A toy robot's right leg hangs on this link, which a crank rocks by 9° each way, 80 times a minute. It also drives the right arm. Heights are from the hip pin's axis, sideways distances from the link's middle plane.

- Hip pin: 3 mm steel, with 8.8 mm between its shoulders.
- Ankle pin: 3 mm steel, 55 mm below, in a boot gap 8.8 mm wide.
- Boot's screw boss: 5.1 mm thick, crosses that gap 5.2 mm ahead of the ankle pin and 18 mm above it. The boot stays level while the link rocks.
- Crank: a 3.4 mm pin on a 3 mm throw, its centre 19 mm above. The crank's face is 1.9 mm inward.
- Arm's fork: 3.65 mm wide, from 1.9 to 4.5 mm outward; drive it 27.5 mm above.
- A second link swings behind; keep within 5.2 mm behind the line of the pins.
- Crank pin's load with the foot held: 21 N at mid-stroke, more near its ends.
- The front shows above the boot and should look like a truss.
- 200,000 a year, greased once.

Pins, crank and fork all rub on this piece, so it is acetal, white because it shows. Moulding gives it in one shot, drawn along the pins, with one slide for the truss on its front.

Above the hip only 3.8 mm is free between the crank's face and the arm's fork. The blade there is 3.0 mm thick. Its slot is 3.65 mm wide and leaves the crank pin 0.43 mm beyond its throw at each end. With the pin at its highest, 21 N × 22 mm = 460 N mm at the hip; on a section 3.0 × 7.8 mm that is 15 MPa, light for acetal. A 3.4 mm peg, ending 4.4 mm outward, fills the fork's depth.

Below, the link is 8.5 mm wide, and its back face stays 4.6 mm behind the pins. It is 3.6 mm deep low in the boot, where its front passes the screw boss by 0.7 mm at full swing, and deepens to 7.3 at the hip, where the foot's push bends it most. Both eyes have 3.1 mm bores.

CAD program (FreeCAD, mm):

```python
"""Right drive link. The origin is on the hip pin's axis, in the link's middle plane; x runs aft, y up and z inward."""

import math
import FreeCAD as App
import Part
from FreeCAD import Vector

DRAFT = 0.8
LEVER_X = 25.4
LEVER_T = 2.6
LEG_X = 23.5
LINK_W = 8.5
HIP_Z = 75.0
ANKLE_Z = 20.0
HIP_PIN_D = 3.0
HIP_EYE_R = 3.3
ANKLE_PIN_D = 3.0
ANKLE_EYE_R = 3.6
RUN, PIN_RUN = 0.25, 0.1  # play of a moulded bore on a moulded pin, and on a steel one
BAR, TRUSS_TOP, TRUSS_PITCH, TRUSS_CELLS, TRUSS_RIB, BLADE_T = (1.0, 4.6), -4.8, 11.5, 4, 1.2, 3.0
HAUNCH, BLADE_W = (-2.7, -36.0), 9.8  # a drive link deepens toward the hip: its face there, and where that runs out
CRANK_Z, THROW, DRIVE_PIN_D, PEG_Z = 94.0, 3.0, 3.4, 102.5
LEG_L = HIP_Z - ANKLE_Z
BORE_SLOPE = 0.011


def turned(profile):
    """A closed profile (r, z), turned about z."""
    spots = [Vector(r, 0, z) for r, z in profile]
    face = Part.Face(Part.makePolygon(spots + spots[:1]))
    return face.revolve(Vector(0, 0, 0), Vector(0, 0, 1), 360)


def drafted_bar(points):
    """A counterclockwise polygon (x, y) in the middle plane, drafted toward both sides of the link."""
    h = LINK_W / 2
    inset = h * math.tan(math.radians(DRAFT))
    up = Vector(0, 0, 1)
    middle = [Vector(x, y, 0) for x, y in points]
    end = []
    for a, b, c in zip(middle[-1:] + middle[:-1], middle, middle[1:] + middle[:1]):
        n1 = up.cross((b - a).normalize())
        n2 = up.cross((c - b).normalize())
        end.append(b + (n1 + n2) * (inset / (1 + n1.dot(n2))))
    sections = []
    for spots, z in ((end, -h), (middle, 0), (end, h)):
        spots = [p + Vector(0, 0, z) for p in spots]
        sections.append(Part.makePolygon(spots + spots[:1]))
    return Part.makeLoft(sections, True, True)


def truss_pockets(floor, cells):
    """Four triangles in each cell leave the crossed ribs on the link's face."""
    w, h, pockets = LINK_W / 2 - TRUSS_RIB, (TRUSS_PITCH - TRUSS_RIB) / 2, []
    du, dv = (TRUSS_RIB / 2 * math.hypot(w, h) / side for side in (h, w))
    for k in range(cells):
        y = TRUSS_TOP - (k + 0.5) * TRUSS_PITCH
        for s in (1, -1):
            for corners in (((s * du, 0), (s * w, h - dv), (s * w, dv - h)), ((0, s * dv), (w - du, s * h), (du - w, s * h))):
                spots = [Vector(floor, y + v, u) for u, v in corners]
                pockets.append(Part.Face(Part.makePolygon(spots + spots[:1])).extrude(Vector(-6, 0, 0)))
    return pockets


def slot_plate(low, high, width):
    """A plate of the blade's thickness with round ends, centred on (0, low) and (0, high)."""
    r, z = width / 2, -BLADE_T / 2
    a, b = Vector(r, low, z), Vector(r, high, z)
    c, d = Vector(-r, high, z), Vector(-r, low, z)
    wire = Part.Wire([
        Part.LineSegment(a, b).toShape(),
        Part.Arc(b, Vector(0, high + r, z), c).toShape(),
        Part.LineSegment(c, d).toShape(),
        Part.Arc(d, Vector(0, low - r, z), a).toShape(),
    ])
    return Part.Face(wire).extrude(Vector(0, 0, BLADE_T))


def eye_bore(at, d):
    r, h = d / 2, LINK_W / 2
    half = [(r + h * BORE_SLOPE, h - 0.3), (r + 0.45, h + 0.1), (0, h + 0.1)]
    return turned([(r, 0), *half, *((u, -v) for u, v in reversed(half))]).translated(at)


slot, peg = (CRANK_Z - THROW - HIP_Z - 0.3, CRANK_Z + THROW - HIP_Z + 0.3), PEG_Z - HIP_Z

eyes = []
for y, r in ((0, HIP_EYE_R), (-LEG_L, ANKLE_EYE_R)):
    end_r = r - LINK_W / 2 * math.tan(math.radians(1.2))
    for side in (1, -1):
        eyes.append(Part.makeCone(r, end_r, LINK_W / 2, Vector(0, y, 0), Vector(0, 0, side)))

bar = drafted_bar([(HAUNCH[0], 0), (BAR[0], HAUNCH[1]), (BAR[0], -LEG_L), (BAR[1], -LEG_L), (BAR[1], 0)])
link = bar.multiFuse(eyes).removeSplitter()
link = link.cut(truss_pockets(BAR[0] + 0.7, TRUSS_CELLS))

# The crank pin runs in the slot, and the peg above it rocks the arm's fork
blade = slot_plate(0, peg, BLADE_W - 2).fuse(slot_plate(slot[0], slot[1], BLADE_W))
blade = blade.cut(slot_plate(slot[0], slot[1], DRIVE_PIN_D + RUN)).removeSplitter()
r, end = DRIVE_PIN_D / 2, LEVER_X + LEVER_T - LEG_X - 0.1
pin = turned([(0, 0), (r, 0), (r, 0.3 - end), (r - 0.3, -end), (0, -end)]).translated(Vector(0, peg, 0))
link = link.multiFuse([blade, pin]).removeSplitter()

for y, d in ((0, HIP_PIN_D), (-LEG_L, ANKLE_PIN_D)):
    link = link.cut(eye_bore(Vector(0, y, 0), d + PIN_RUN))

result = link.removeSplitter()
Part.show(result)
```
